The last pinion of a small servo drives a brass gear of 30 teeth (module 0.4, 25 degrees, shift -0.3, 3.3 mm face) at 8.2 mm centres, 30:11, with 55 N at the teeth when stalled. It turns freely at up to 460 rpm on a fixed, hardened 1.2 mm pin, in grease, between two thrust faces 5.8 mm apart, one of them the 2.2 mm end of another gear. The brass gear's face begins 0.25 mm from that end. At the opposite end the pinion carries a steel wheel, 1.5 mm thick with a 3.0 mm bore, which feeds in 0.13 N m; a rotating dome 7.2 mm away leaves a radius of 3.0 mm for the teeth. Plan for 200,000 a year.

Small teeth under 55 N and a plain bore on a hard pin both call for a hard surface. I use 16MnCr5, turned and hobbed soft, then case-hardened.

The 11 teeth are shifted outward by 0.3 modules, which thickens their roots. They reach 5.44 mm across, 0.28 mm clear of the dome. A face of 3.7 mm covers the 3.3 mm of the mating gear to within 0.05 mm, even as the pinion floats endwise.

A bore this small is hard to grind, so a round broach sizes it to 1.22 mm before hardening, for 0.02 mm of play before the wheel is pressed on. The press fit squeezes the hollow spigot and closes its bore by up to 0.009 mm, which leaves about 0.011 mm there; a gear that then drags on its pin must have its bore lapped. The spigot can be ground, and is 3.025 mm across for a press fit in the wheel. It is 1.8 mm long, so its end, not the wheel, takes the thrust. At the other end a 2.2 mm face stands 0.15 mm beyond the teeth and keeps the rubbing radius small.

The part in build123d (millimetres):

```python
"""Pinion 3."""

import math
from build123d import *

LEAD_IN = 0.2
FAST_STAGE = (0.3, 10, 38, 0.42, 20)
LAST_STAGE = (0.4, 11, 30, 0.3, 25)  # coarse, stout teeth for the brass output wheel
STAGES = [FAST_STAGE] * 3 + [LAST_STAGE]
PINIONS = [(m, z1, shift, 0, angle) for m, z1, _, shift, angle in STAGES]
PRESS = 0.025  # a pinion's spigot is this much over its wheel's bore
EDGE = 0.1
GEAR_BORE = 1.22
PINION_3_H = 3.7
SPIGOT_3_D = 3.0
SPIGOT_3_L = 1.8
HUB_D, HUB_L = 2.2, 0.15  # the thrust face beyond a pinion's teeth
UP = (Align.CENTER, Align.CENTER, Align.MIN)
DOWN = (Align.CENTER, Align.CENTER, Align.MAX)


def tip_d(module, teeth, shift, *_):
    return module * (teeth + 2 + 2 * shift)


def toothed(module, teeth, shift, thinning, pressure_angle):
    """The outline of an involute spur gear, 2.25 modules deep, with a tooth on +x."""
    alpha = math.radians(pressure_angle)
    tip = tip_d(module, teeth, shift) / 2
    root, base = tip - 2.25 * module, module * teeth / 2 * math.cos(alpha)
    involute = lambda a: math.tan(a) - a
    half = lambda r: (math.pi / 2 + 2 * shift * math.tan(alpha) - thinning / module) / teeth + involute(alpha) - involute(math.acos(min(base / r, 1)))
    polar = lambda r, a: (r * math.cos(a), r * math.sin(a))
    start = max(root, base) if base - root > 0.02 else root
    flank = [start + share * (tip - start) for share in (0, 0.12, 0.35, 0.65, 1)]
    edges = []
    for k in range(teeth):
        a, pitch = 2 * math.pi * k / teeth, 2 * math.pi / teeth
        for side in (-1, 1):
            edges.append(Edge.make_spline([Vector(polar(r, a + side * half(r))) for r in flank]))
            if start > root:
                edges.append(Edge.make_line(polar(root, a + side * half(root)), polar(start, a + side * half(start))))
        edges.append(Edge.make_three_point_arc(polar(tip, a - half(tip)), polar(tip, a), polar(tip, a + half(tip))))
        edges.append(Edge.make_three_point_arc(polar(root, a + half(root)), polar(root, a + pitch / 2), polar(root, a + pitch - half(root))))
    outline = Face(Wire(edges))
    return outline if outline.normal_at().Z > 0 else -outline


def lead_in(diameter, x, y, z, way, size=LEAD_IN):
    """The cone that breaks the mouth of a hole; way is +1 if the hole runs up from z."""
    return Solid.make_cone(diameter / 2 + size, diameter / 2 - size, 2 * size, Plane((x, y, z), z_dir=(0, 0, way)))


gear = PINIONS[3]
face = PINION_3_H
spigot_d = SPIGOT_3_D
spigot_l = SPIGOT_3_L

with BuildPart() as pinion:
    extrude(toothed(*gear), amount=face)
    Cylinder(HUB_D / 2, face + HUB_L, align=UP)
    Cylinder((spigot_d + PRESS) / 2, spigot_l, align=DOWN)
    chamfer(pinion.edges().group_by(Axis.Z)[0], EDGE)
    Cylinder(GEAR_BORE / 2, 2 * (face + spigot_l), mode=Mode.SUBTRACT)
    for z, way in ((-spigot_l, 1), (face + HUB_L, -1)):
        add(lead_in(GEAR_BORE, 0, 0, z, way, EDGE), mode=Mode.SUBTRACT)

result = pinion.part
```
